In the front wheel of a rubber track, two guide discs run either side of the belt's inner lugs. This part sits between the discs and holds them apart. Radii are from the wheel's axis.

- Hub barrel, 39.9 mm in diameter, passes through the middle.
- Six metal sleeves, 11.11 mm in diameter, on a 68 mm circle at 60 degrees, pass through and take all the bolt clamp.
- Lugs 22 mm wide must run freely between the discs; their tips reach in to radius 96 mm.
- The discs have windows from radius 46 to 98 mm, through which snow must escape.
- Load: side thrust of the lugs on a 15 degree cross slope, at most 117 N. No drive torque.
- Snow and ice at -10 °C.
- Two a year.

Nothing here is highly stressed: a lug's push tilts a disc against this ring, and even on only 100 mm² of its face 117 N is 1.2 MPa. What matters is that ice doesn't stick and that the part never rusts or swells. HDPE stays tough in the cold, and at two a year it is milled from plate.

The thickness is the real dimension. Plate planed to 25.4 mm leaves the 22 mm lugs 1.7 mm on each side, enough to enter without wandering.

The outside is 88 mm across, so it stops 2 mm short of the discs' windows and 52 mm below the lug tips, and snow has a free way out. That still leaves 4.4 mm of plastic outside the sleeve holes. The holes are 11.2 mm and the bore 40 mm, a light sliding fit on sleeves and hub, so the ring centres itself and needs no fixing of its own.

The part in CadQuery (millimetres):

```python
"""Idler ring."""

import cadquery as cq

STAR_T = 25.4
BARREL_D = 40
BOLT_PCD = 68
BOLTS = 6
RING_D = 88
DOWEL_HOLE = 11.2


def wheel_blank(radius):
    """A plastic wheel, with its bore and the holes for the dowel sleeves."""
    return (
        cq.Workplane("XY")
        .circle(radius)
        .circle(BARREL_D / 2)
        .polarArray(BOLT_PCD / 2, 0, 360, BOLTS)
        .circle(DOWEL_HOLE / 2)
        .extrude(STAR_T)
    )


result = wheel_blank(RING_D / 2)
```
